Three oil lines come down onto a beam and turn aft into a valve manifold. Design the bracket that holds their bulkhead elbows.

The beam is 180 mm wide. On both sides of it a deck lies 70 mm below its top. The pipes to the manifold run 34 mm above the beam's top. Each elbow seats against the underside of your bracket, with its pipe's centre 37 mm lower and its outlet pointing aft. Its threaded stub stands 38 mm up from the seat. A lock nut goes on top.

The stubs are in a row across the beam, at −52, −6 and +34 mm from its centreline. The first two are 26.4 mm in diameter and the third is 16.7 mm. The largest pipe end is 34 mm across. Keep within 70 mm aft of the row.

The hoses above flex whenever the head tilts. Twelve a year.

The pipe height and the elbow's drop put the seat 34 + 37 = 71 mm above the beam. A bridge folded from 6 mm S355 gives that with two bends and no seams in its top. Its legs stand on the decks and lie against the beam's sides, so they can be welded to both and resist the hoses' pull.

The elbows can't be pushed up into closed holes. From the stub's tip to the bottom of the pipe end they measure 38 + 37 + 17 = 92 mm, and only 71 mm is free. So the top has slots, open at the rear edge, and each elbow slides in from behind with its stub already above the plate.

The slots are 27, 27 and 17 mm wide, a close fit on the threads. At least 18 mm of plate stays between them. The bridge is 100 mm long, with about 34 mm of unbroken plate ahead of the slots to tie the fingers together.

The model, in build123d:

```python
"""Inlet saddle. x runs aft, y across from the beam's centreline, z up. The beam's top is at z = 20, and the row of stubs at x = -280."""

import math
from itertools import combinations
from build123d import *

OUTER = 180
DECK_Z = -50
LINK_R = 14
BRACKET_T = 6
BULKHEADS = [(-68, 29, 26.4, 85), (-10, 29, 26.4, 52), (42, 18, 16.7, 32)]  # y, hose, thread (G3/4, G3/8), height; only the thread is used here, and y and height are those of the same lines on another bracket
SADDLE_X = (-328, -228)
SADDLE_Z = 97
INLET_X = -280
INLET_Y = (-52, -6, 34)


def polar(r, angle, centre=(0, 0)):
    return (centre[0] + r * math.cos(math.radians(angle)), centre[1] + r * math.sin(math.radians(angle)))


def upward(edges):
    face = Face(Wire.combine(edges)[0])
    return face if face.normal_at().Z > 0 else -face


def taper(a, ra, b, rb):
    """Two round ends joined by their tangents."""
    way = math.degrees(math.atan2(b[1] - a[1], b[0] - a[0]))
    side = math.degrees(math.acos((ra - rb) / math.dist(a, b)))
    first = [polar(ra, way + k, a) for k in (side, 180, -side)]
    second = [polar(rb, way + k, b) for k in (-side, 0, side)]
    return upward([Edge.make_three_point_arc(*first), Edge.make_line(first[2], second[0]), Edge.make_three_point_arc(*second), Edge.make_line(second[2], first[0])])


def normal(ring):
    return sum((a.cross(b) for a, b in zip(ring, ring[1:] + ring[:1])), Vector()).normalized()


def folded(t, r, toward, *facets):
    """Sheet of thickness t on flat facets, bent with inner radius r where two share an edge. It lies on that side of the first facet which looks toward."""
    rings = [[Vector(p) for p in facet] for facet in facets]
    if normal(rings[0]).dot(Vector(toward)) < 0:
        rings[0].reverse()
    sides = lambda ring: list(zip(ring, ring[1:] + ring[:1]))
    bends = []
    for i, j in combinations(range(len(rings)), 2):
        if any(side in sides(rings[j]) for side in sides(rings[i])):
            rings[j].reverse()
        bends += [(i, k, j, sides(rings[j]).index((b, a))) for k, (a, b) in enumerate(sides(rings[i])) if (b, a) in sides(rings[j])]
    normals, solids = [normal(ring) for ring in rings], []
    for i, k, j, m in bends:
        a, b = sides(rings[i])[k]
        along, angle = (b - a).normalized(), normals[i].get_angle(normals[j])
        inward = {i: normals[i].cross(along), j: along.cross(normals[j])}
        radius = r if inward[j].dot(normals[i]) < 0 else -(r + t)
        back = abs(radius) * math.tan(math.radians(angle / 2))

        def reach(n, corner, step):
            p, q = rings[n][corner % len(rings[n])], rings[n][(corner + step) % len(rings[n])]
            return (p + (q - p) * back / (q - p).dot(inward[n]) - a).dot(along)

        start, end = max(reach(i, k, -1), reach(j, m + 1, 1)), min(reach(i, k + 1, 1), reach(j, m, -1))
        for n, corner, s in ((i, k, start), (i, k + 1, end), (j, m, end), (j, m + 1, start)):
            rings[n][corner % len(rings[n])] = a + along * s + inward[n] * back
        p, q = sides(rings[i])[k]
        section = Face(Wire.make_polygon([p, q, q + normals[i] * t, p + normals[i] * t]))
        solids.append(Solid.revolve(section, angle, Axis(p - normals[i] * radius, normals[i].cross(normals[j]))))
    solids += [Solid.extrude(Face(Wire.make_polygon(ring)), n * t) for ring, n in zip(rings, normals)]
    return solids[0].fuse(*solids[1:]).clean()


def strip(*stations):
    """The facets of a strip that runs through stations (x from, x to, y, z)."""
    return [[(a[0], *a[2:]), (a[1], *a[2:]), (b[1], *b[2:]), (b[0], *b[2:])] for a, b in zip(stations, stations[1:])]


NEAR = (0, -1, 0)

y, z = OUTER / 2, SADDLE_Z - BRACKET_T
with BuildPart() as saddle:
    add(folded(BRACKET_T, LINK_R, NEAR, *strip((*SADDLE_X, -y, DECK_Z), (*SADDLE_X, -y, z), (*SADDLE_X, y, z), (*SADDLE_X, y, DECK_Z))))
    with BuildSketch(Plane.XY.offset(z)):
        for v, (_, _, thread, _) in zip(INLET_Y, BULKHEADS):
            add(taper((INLET_X, v), math.ceil(thread) / 2, (SADDLE_X[1], v), math.ceil(thread) / 2))
    extrude(amount=BRACKET_T, mode=Mode.SUBTRACT)

result = saddle.part
```
